- Job: the centre pivot of a hand-turned turntable that carries a 12 kg fogger on a tracked machine. It must also keep the turntable from lifting, yet never pinch it.
- Below: an aluminium base plate, 10 mm thick, with an M8 thread on the axis. Heights count from its top face.
- Round the pivot: a slide disc from 0 to 2 mm with a 20.4 mm hole, then the turntable from 2 to 10 mm. A bronze bush of 16 mm bore is pressed into the turntable, and its flange tops out at 11.8 mm.
- Above: a washer, 24 mm across with an 8.4 mm hole, is to hold the flange down.
- Loads over bumps: 600 N sideways, 800 N upward.
- Rain and spray. One per machine, 60 a year.

If a screw clamped the turntable itself, it would either bind or work loose. So the pin is a sleeve that takes the clamping instead. An M8 screw pulls washer and sleeve hard onto the base, and as the fitted sleeve is 0.2 mm longer than the stack it passes through, the turntable keeps 0.2 mm of float beneath the washer. At nominal sizes that asks for 12 mm. But the turntable is painted 8 mm rolled steel, and such plate may run 0.3 mm over: the stack is then 12.1 mm, and with a pin of 12 mm the washer would pinch it. So the pin is drawn and turned 13 mm long, and each is faced at fitting to its own stack plus 0.2 mm. A depth gauge through the bush, from flange top to base, measures disc, painted turntable and bush flange together. The thickest plate asks for 12.3 mm, which leaves 0.7 mm for paint and disc.

The outside is 15.92 mm, a running fit in the bush. The 8.2 mm bore passes the screw closely, so the sleeve stays near the axis. With 10 kN in the screw its end faces carry under 80 MPa, well within free-cutting steel. Sideways, 600 N on the bush is only a few MPa. It is turned, drilled and parted off at 13 mm, and black zinc plate keeps rust out of the bush. Facing at fitting leaves one end bare: its edges are broken, and it is greased and goes up, under the washer.

CAD program (FreeCAD, mm):

```python
"""King pin."""

import FreeCAD as App
import Part
from FreeCAD import Vector

RUN = 0.08  # a running or sliding fit, taken off the shaft
FLOAT = 0.2  # end float of the turntable under the washer
FACING = 1  # spare length: at fitting, each pin is faced to its own measured stack plus the float
DECK_Z = 385
PIVOT_D = 16
BUSH_FLANGE = (28, 1.8)
PLINTH = (272, 356, 45)
PLINTH_TOP = DECK_Z + PLINTH[2]
KING_PIN_BORE = 8.2
BASE_T = 10
SLIDE_DISC = (220, 2)
TABLE_Z = PLINTH_TOP + BASE_T + SLIDE_DISC[1]
TABLE_T = 8


def sleeve(outer, bore, length, lead=0.0):
    body = Part.makeCylinder(outer / 2, length)
    if lead:
        body = body.makeChamfer(lead, [e for e in body.Edges if isinstance(e.Curve, Part.Circle)])
    return body.cut(Part.makeCylinder(bore / 2, length + 2, Vector(0, 0, -1)))


KING_PIN_L = TABLE_Z + TABLE_T + BUSH_FLANGE[1] + FLOAT + FACING - PLINTH_TOP - BASE_T

result = sleeve(PIVOT_D - RUN, KING_PIN_BORE, KING_PIN_L, 0.3)
Part.show(result)
```
